- One of two cabinet doors that meet in the middle; one hangs on the left, one on the right. Datum: the door's centre on its outer face, hinges toward +x.
- The two share an opening of 747.5 × 525 mm; each door's centre is 186.25 mm from the middle of it.
- Hinge leaves: M5 at x 171.25, heights ±142 ±15.
- Lock or pull at (−134.25, 0): body 19.4 × 63.4 and 16 mm deep, with M4 studs 38 mm above and below.
- The lock's cam turns 18.3 mm behind the face and must catch behind the other door's free edge.
- On one door, 8 mm shoot bolts leave the top and bottom edges at x −156.25, 10.5 mm behind the face.
- 400 a year, opened by hand, indoors.

Nearly everything on the two doors is the same but for the hand, so I lay the holes out symmetrically about the horizontal centre line. One piece then serves both sides, turned upside down. The bolt holes are cut in every door, though only one uses them.

It is a shallow pan of DC01 sheet, 1.5 mm, laser cut and folded, 370 × 520 mm. That leaves 2.5 mm all round.

The flange depth of 18 mm comes from the lock. It hides the 16 mm body, and its edge ends 0.3 mm short of the cam, which closes behind it with little rattle. The 9 mm bolt holes fit in the same flange with 3 mm left to its edge. The lock's window is 20 × 64 mm.

The model, in build123d:

```python
"""Door. The hinges are on its +x side; the left door is the same piece upside down."""

import math
from build123d import *

CLEAR = {2: 2.4, 3: 3.4, 4: 4.5, 5: 5.5, 6: 6.6, 8: 9, 10: 11}
SHEET = 1.5
DOOR_W, DOOR_H, DOOR_DEEP, DOOR_GAP = 370, 520, 18, 2.5
DOOR_X = (DOOR_W + DOOR_GAP) / 2
HINGE_PITCH = 30
HINGE_UP = 142
HINGE_X = DOOR_W + DOOR_GAP
LOCK_X = 52
LOCK_CUT = (20, 64)
LOCK_PITCH = 76
BOLT_X = 30
BOLT_IN = 10.5
BOLT_D = 8
DOWN = (Align.CENTER, Align.CENTER, Align.MAX)


def level(z):
    return Plane.XY.offset(z)


def front(y):
    """Looks toward -y; its x and y are the piece's x and z."""
    return Plane.XZ.offset(-y)


def outline(points, plane=Plane.XY):
    """A closed outline. A third number rounds that corner; a negative one chamfers it."""
    with BuildSketch(plane) as sketch:
        with BuildLine():
            ends = []
            for k, point in enumerate(points):
                corner, size = Vector(*point[:2]), point[2] if len(point) > 2 else 0
                a, b = ((Vector(*points[i % len(points)][:2]) - corner).normalized() for i in (k - 1, k + 1))
                reach = size / math.tan(math.radians(a.get_angle(b)) / 2) if size > 0 else -size
                ends.append((corner + a * reach, corner + b * reach))
                if size > 0:
                    TangentArc(*ends[-1], tangent=-a)
                elif size < 0:
                    Line(*ends[-1])
            for (_, start), (end, _) in zip(ends, ends[1:] + ends[:1]):
                if (end - start).length > 1e-6:
                    Line(start, end)
        make_face()
    return sketch.sketch


def folded(points, t, plane):
    """The section of a sheet that lies to the left of a line of points, bent to an inner radius of t."""
    line = [Vector(*p) for p in points]
    ways = [(b - a).normalized() for a, b in zip(line, line[1:])]
    near, far = [], []
    for p, a, b in zip(line, ways[:1] + ways, ways + ways[-1:]):
        q = p + Vector(-a.Y - b.Y, a.X + b.X) * (t / (1 + a.dot(b)))
        turn = a.cross(b).Z
        radii = (0, 0) if abs(turn) < 1e-6 else (2 * t, t) if turn > 0 else (t, 2 * t)
        near.append((p.X, p.Y, radii[0]))
        far.append((q.X, q.Y, radii[1]))
    return outline(near + far[::-1], plane)


def block(xs, ys, zs, mode=Mode.ADD):
    with Locations((sum(xs) / 2, sum(ys) / 2, sum(zs) / 2)):
        Box(*(abs(b - a) for a, b in (xs, ys, zs)), mode=mode)


def across(width):
    return (-width / 2, width / 2)


def drill(plane, points, d, depth):
    with Locations(plane), Locations(*points):
        Cylinder(d / 2, depth, align=DOWN, mode=Mode.SUBTRACT)


def pan(w, h, deep, t, notch=None):
    """A sheet with four flanges folded toward -z, and a relief notch at each corner."""
    notch = notch or 2 * t + 0.5
    with BuildPart() as sheet:
        for span, run, plane in ((w, h, Plane.XZ), (h, w, Plane.YZ)):
            extrude(folded([(span / 2, -deep), (span / 2, 0), (-span / 2, 0), (-span / 2, -deep)], t, plane), run / 2 - notch, both=True)
    return sheet.part


def window(at, w, h):
    block((at[0] - w / 2, at[0] + w / 2), (at[1] - h / 2, at[1] + h / 2), (-SHEET, 0), Mode.SUBTRACT)


HINGE_ROWS = [y + dy for y in across(2 * HINGE_UP) for dy in across(HINGE_PITCH)]

lock = LOCK_X - DOOR_X
with BuildPart() as door:
    add(pan(DOOR_W, DOOR_H, DOOR_DEEP, SHEET))
    window((lock, 0), *LOCK_CUT)
    drill(level(0), [(lock, y) for y in across(LOCK_PITCH)], CLEAR[4], SHEET)
    drill(level(0), [(HINGE_X - HINGE_PITCH / 2 - DOOR_X, y) for y in HINGE_ROWS], CLEAR[5], SHEET)
    drill(front(-DOOR_H / 2), [(BOLT_X - DOOR_X, -BOLT_IN)], BOLT_D + 1, DOOR_H)

result = door.part
```
